- Closes the lower end of a gripper's air cylinder and stops the piston on closing. Heights are from the face that rests on the retaining ring.
- Body: seat Ø98, ending at 5.3 in a step bevelled at 45° to Ø97.4; to be sealed with a 92 × 2 O-ring
- Retaining ring for a 98 mm bore, 3 thick, below the face; its lugs reach in to radius 41.3
- Adapter plate at −5.5
- Piston: its rim must stop at 7.0; its boss, Ø58, hangs down to 0.5 and flares at 45° above
- Air enters through a 3 mm hole in the bore's wall at height 6 and must reach the whole piston from its lowest position
- Load: 6.0 kN down at 8 bar, or 5.3 kN from the piston
- Operators take it out to change seals, with hand tools
- Needed: 400 a year

A disc of 97.8 mm, turned from 6061-T6 bar. Inside the seal groove it is nowhere thinner than 5 mm. Even if it were 5 mm all over and only supported at the rim, 8 bar would bend it with 1.24 × 0.8 × (49/5)² = 95 MPa, so the cheaper alloy is enough.

A 59 mm well takes the piston's boss. To keep 5 mm under it, the disc has its own boss below, Ø76, which passes inside the ring's lugs and ends 0.5 mm above the adapter plate.

The stop is a raised ring, Ø76 to Ø86, turned in the same chucking as the face that rests on the retaining ring, which a grooving tool cuts from behind the rim, so the piston lands square. The rim can't see to that, as it is 0.2 mm loose in its seat. It bears 5,300 / 1,180 = 4.5 MPa. Three notches 6 mm wide let the air across it while the piston rests there.

A groove 2.5 mm wide round the lower boss gives two levers a hold, since the squeezed O-ring resists a pull by hand.

The part in CadQuery (millimetres):

```python
"""Bottom cover. The face that rests on the retaining ring is z = 0; the constants named _Z count from the adapter plate, 5.5 lower."""

import cadquery as cq

JAW_ANGLES = (90, 210, 330)
EDGE = 0.3  # broken edges
LOOSE = 0.2
SEAT_D = 98
CLIP_Z = 2.5
CLIP_T = 3
PISTON_Z = 12.5
PISTON_BOSS_D = 58
BOTTOM_D = SEAT_D - LOOSE
BOTTOM_Z, BOTTOM_RIM_H = CLIP_Z + CLIP_T, 5.4
BOTTOM_BOSS_D, BOTTOM_BOSS_Z, BOTTOM_FLOOR_Z = 76, 0.5, 5.5
PRY_D, PRY_Z, PRY_W = 73, 2, 2.5  # groove in the boss, by which two levers draw the cover for resealing
BOTTOM_SEAL_Z = 8.6
BOTTOM_GLAND_D = 94.8
BOTTOM_GLAND_W = 2.6
BOTTOM_WELL_D = PISTON_BOSS_D + 1  # takes the piston's boss
STOP_OD, STOP_ID = 86, 76  # ring that stops the piston on closing
NOTCH_W = 6  # lets the air across the stop ring


def gland(mouth, floor, middle, width):
    """The four corners of a groove in a half section, upward."""
    return [(mouth, middle - width / 2), (floor, middle - width / 2), (floor, middle + width / 2), (mouth, middle + width / 2)]


r, boss, well, rim = BOTTOM_D / 2, BOTTOM_BOSS_D / 2, BOTTOM_WELL_D / 2, BOTTOM_Z + BOTTOM_RIM_H
blank = (
    cq.Workplane("XZ", origin=(0, 0, -BOTTOM_Z))
    .polyline([
        (0, BOTTOM_BOSS_Z), (boss - EDGE, BOTTOM_BOSS_Z), (boss, BOTTOM_BOSS_Z + EDGE), *gland(boss, PRY_D / 2, PRY_Z + PRY_W / 2, PRY_W), (boss, BOTTOM_Z),
        (r - EDGE, BOTTOM_Z), (r, BOTTOM_Z + EDGE), *gland(r, BOTTOM_GLAND_D / 2, BOTTOM_SEAL_Z, BOTTOM_GLAND_W), (r, rim - EDGE), (r - EDGE, rim),
        (STOP_OD / 2, rim), (STOP_OD / 2, PISTON_Z), (STOP_ID / 2, PISTON_Z), (STOP_ID / 2, rim),
        (well + rim - BOTTOM_FLOOR_Z, rim), (well, BOTTOM_FLOOR_Z), (0, BOTTOM_FLOOR_Z)])
    .close()
    .revolve(360, (0, 0, 0), (0, 1, 0))
)
notches = (
    cq.Workplane("XY", origin=(0, 0, BOTTOM_RIM_H))
    .polarArray((STOP_OD + STOP_ID) / 4, JAW_ANGLES[0], 360, len(JAW_ANGLES))
    .rect(STOP_OD - STOP_ID, NOTCH_W)
    .extrude(PISTON_Z - rim)
)

result = blank.cut(notches)
```
